Needed: 1.56 million toothed sheets a year for the rotors of a stepper motor. Each rotor has two cores, 19.5 mm long, with a ring magnet between them.

- Stator bore 54 mm, tooth pitch 7.2°, air gap 0.08 mm.
- Once the cores are bonded to the shaft, their teeth are ground to size, true to the bearing journals within 0.01 mm.
- Shaft seat 17.98 mm. A key 4 mm wide reaches 10.5 mm from the axis and takes the torque, 4.5 N m for both cores. Both keys lie in line.
- The two cores' teeth must stand half a pitch, 3.6°, apart.
- The magnet, 51 mm outside, 18.3 inside, lies flat on one end of each core.
- The sheets must hold together until they are bonded.
- The rotor starts and stops often, so low inertia helps.

One die can serve both cores if the sheet is not symmetrical about its keyway. The tooth gaps are set 1.8° off the keyway's centre line; turn one core over and its teeth move to 1.8° on the other side, 3.6° in all. A second die is saved, and keyway and teeth are punched together, so the angle repeats.

The sheet is M400-50A, 0.5 mm thick, 39 to a core. It is punched 54.04 mm across, with 50 gaps 2 mm wide and 1.1 mm deep. Their floors lie at 51.84 mm, just outside the magnet. The bore is 18 mm, and the keyway is 4.03 wide and reaches 10.8 mm, clear of the key's top.

Six 8 mm holes take out about 16% of the sheet. Three half-sheared pegs between them join the sheets. With one core turned over, both point their pegs away from the magnet, which therefore beds flat.

The outside has 0.1 mm of stock all round for the grinding, which brings it to 53.84 mm and leaves the gaps 1 mm deep. A sheet punched at 53.84 mm would have none, and every 0.01 mm ground off its radius would widen the air gap as much.

The part in CadQuery (millimetres):

```python
"""Rotor lamination."""

import cadquery as cq

SHEET = 0.5
ROTOR_TEETH = 50
TOOTH_PITCH = 360 / ROTOR_TEETH
BORE, AIR_GAP = 54, 0.08
TOOTH_GAP, TOOTH_DEPTH = 2, 1
PEG_D, PEG_H = 3, 0.25  # half-sheared interlocks
ROTOR_D = BORE - 2 * AIR_GAP  # as ground
GRIND_STOCK = 0.1  # all round, ground off once the cores are bonded to the shaft
CORE_BORE = 18
TOOTH_SHIFT = TOOTH_PITCH / 4  # from the keyway; the rear core is turned over, so the cores' teeth lie half a pitch apart
CORE_KEYWAY_TO = 10.8
LIGHT_D, LIGHT_R, LIGHT_COUNT, ROTOR_PEGS = 8, 17, 6, 3  # lightening holes
HUB_KEYWAY_W = 4.03


def pegs(z):
    return (
        cq.Workplane("XY", origin=(0, 0, z))
        .polarArray(LIGHT_R, 180 / LIGHT_COUNT, 360, ROTOR_PEGS)
        .circle(PEG_D / 2)
        .extrude(PEG_H)
    )


lamination = (
    cq.Workplane("XY")
    .circle(ROTOR_D / 2 + GRIND_STOCK)
    .circle(CORE_BORE / 2)
    .extrude(SHEET)
    .polarArray(ROTOR_D / 2, TOOTH_SHIFT, 360, ROTOR_TEETH)
    .rect(2 * TOOTH_DEPTH, TOOTH_GAP)
    .cutBlind(SHEET)
    .moveTo(CORE_KEYWAY_TO / 2, 0)
    .rect(CORE_KEYWAY_TO, HUB_KEYWAY_W)
    .cutBlind(SHEET)
    .polarArray(LIGHT_R, 0, 360, LIGHT_COUNT)
    .circle(LIGHT_D / 2)
    .cutBlind(SHEET)
    .union(pegs(SHEET))
    .cut(pegs(0))
)

result = lamination
```
